This is the pump's barrel, hung in a bottle's neck of 26.9 mm bore. Datum: the seat on the neck's foam ring; up is positive.

- The foam ring reaches 29.8 mm across. A collar with a 17 mm hole and a 2.5 mm top clamps the barrel from 2.1 mm up.
- A cap closes the top. Its plug is 14 mm across from 8.2 down to 5.7, where it seals; from 4.8 down it runs free, narrowing from 13.5 to 13.3 mm at its end, -4.2. Its inner barb is 16.1 mm across at 5.5 to 5.85, and opens at 45 degrees above.
- A soft lip, 13.4 mm free, runs from -14.2 to -29.2 and must deliver 1.5 to 2.5 ml. A 12.5 mm shoulder runs above it, down to -22.2.
- A 12.3 mm cage stands at -32. Under it a 5 mm steel ball, the inlet valve, lifts 1.5 mm.
- A 6 mm suction tube ends at -39.5.

Air must enter the bottle just below the plug. Pressure reaches 3 bar, in alcohol. 50,000 a year.

Everything inside has to drop in from above, so all steps above the valve open upward and one polished core forms them. I injection mould it in PP, parted at the 29.8 mm flange.

The bore tapers from 13 to 12.5 mm, half a degree a side, the least draft that still releases. Over the lip's 15 mm it averages 12.7 mm and gives 1.9 ml. Walls there are 1.2 to 1.4 mm; 3 bar loads them with under 2 MPa.

Below the floor a 6.3 mm well holds the ball over a cone of 40 degrees a side, with a 3.2 mm throat. The tube's socket is 5.8 mm, opening to 5.95, so the 6 mm tube is tight all along, with a lead-in at the mouth.

A bead 16.8 mm across catches the cap's barb by 0.35 mm a side. Its underside slopes at 45 degrees to match. A 1.2 mm hole at -4.5 lets air through, always above the lip. A side pin forms it.

The part in FreeCAD (millimetres):

```python
"""Housing."""

from math import radians, sin, tan
import FreeCAD as App
import Part
from FreeCAD import Vector

DRAFT_ANGLE, CORE_ANGLE = 1, 0.6  # walls; bores and long cores
DRAFT, CORE_DRAFT = tan(radians(DRAFT_ANGLE)), tan(radians(CORE_ANGLE))
GRIP = 0.2
INSIDE_R = 0.5  # inside corners of the mouldings
BALL_D, BALL_LIFT, THROAT_D, SEAT_ANGLE = 5, 1.5, 3.2, 40
BALL_RISE = BALL_D / 2 / sin(radians(SEAT_ANGLE)) - THROAT_D / 2 / tan(radians(SEAT_ANGLE))  # centre above the throat
TUBE_D = 6
FLANGE_D, FLANGE_T = 29.8, 2.1
HOUSING_D, HOUSING_TOP, HOUSING_WALL = 16, 8.2, 1.3
BORE_D, MOUTH_D, BORE_TOP, BORE_FLOOR = 13, 13.5, -6, -32
BORE_DRAFT = tan(radians(0.5))  # the least that the mould allows
BEAD_Z, BEAD_H = 6.2, 0.4  # the snap bead, whose underside slopes at 45 degrees
VENT_D, VENT_Z = 1.2, -4.5
WELL_D, SOCKET_TOP, SOCKET_DEPTH = 6.3, -39.5, 8
INLET_Z = BORE_FLOOR - BALL_LIFT - BALL_D / 2 - BALL_RISE
COLLAR_WALL = 1.6
COLLAR_HOLE = 17


def seat_height(d):
    """Height above the throat at which a valve's cone is d across."""
    return (d - THROAT_D) / 2 / tan(radians(SEAT_ANGLE))


def mouth_radius(depth):
    """Radius of the housing's mouth so far under its rim."""
    return MOUTH_D / 2 + (HOUSING_TOP - depth - BORE_TOP) * CORE_DRAFT


r, under = HOUSING_D / 2, BORE_FLOOR - HOUSING_WALL
socket_r, end = (TUBE_D - GRIP) / 2, SOCKET_TOP - SOCKET_DEPTH
step_r, step_z = COLLAR_HOLE / 2 - 0.15, FLANGE_T + COLLAR_WALL
well_r, well_z = WELL_D / 2, INLET_Z + seat_height(WELL_D)
points = [
    # outside, upward: socket and valve well, barrel, flange, the step that centres it in the collar, snap bead
    (socket_r + HOUSING_WALL, end), (socket_r + HOUSING_WALL + (under - end) * DRAFT, under),
    (r + under * DRAFT, under), (r, 0), (FLANGE_D / 2, 0), (FLANGE_D / 2, FLANGE_T),
    (step_r, FLANGE_T), (step_r, step_z), (r, step_z),
    (r, BEAD_Z - BEAD_H), (r + BEAD_H, BEAD_Z), (r + BEAD_H, BEAD_Z + 0.5), (r - 0.1, HOUSING_TOP),
    # inside, downward: mouth, lead-in, bore, well, valve seat, the dip tube's socket
    (mouth_radius(0) + 0.15, HOUSING_TOP), (mouth_radius(0.5), HOUSING_TOP - 0.5),
    (MOUTH_D / 2, BORE_TOP + 0.8), (BORE_D / 2, BORE_TOP),
    (BORE_D / 2 - (BORE_TOP - BORE_FLOOR) * BORE_DRAFT, BORE_FLOOR), (well_r + 0.1, BORE_FLOOR),
    (well_r, well_z), (THROAT_D / 2, INLET_Z), (THROAT_D / 2, SOCKET_TOP),
    (socket_r, SOCKET_TOP), (socket_r + (SOCKET_DEPTH - 1) * CORE_DRAFT, end + 1), (socket_r + 0.4, end),
]
section = Part.Face(Part.makePolygon([Vector(x, 0, z) for x, z in points + points[:1]]))
housing = section.revolve(Vector(0, 0, 0), Vector(0, 0, 1), 360)
corners = [
    edge for edge in housing.Edges
    if isinstance(edge.Curve, Part.Circle) and abs(edge.Curve.Center.z - under) < 1e-6
]
housing = housing.makeFillet(INSIDE_R, corners)

# vent above the lip, at the end of the cap's plug
vent = Part.makeCylinder(VENT_D / 2, HOUSING_D, Vector(0, 0, VENT_Z), Vector(1, 0, 0))

result = housing.cut(vent)
Part.show(result)
```
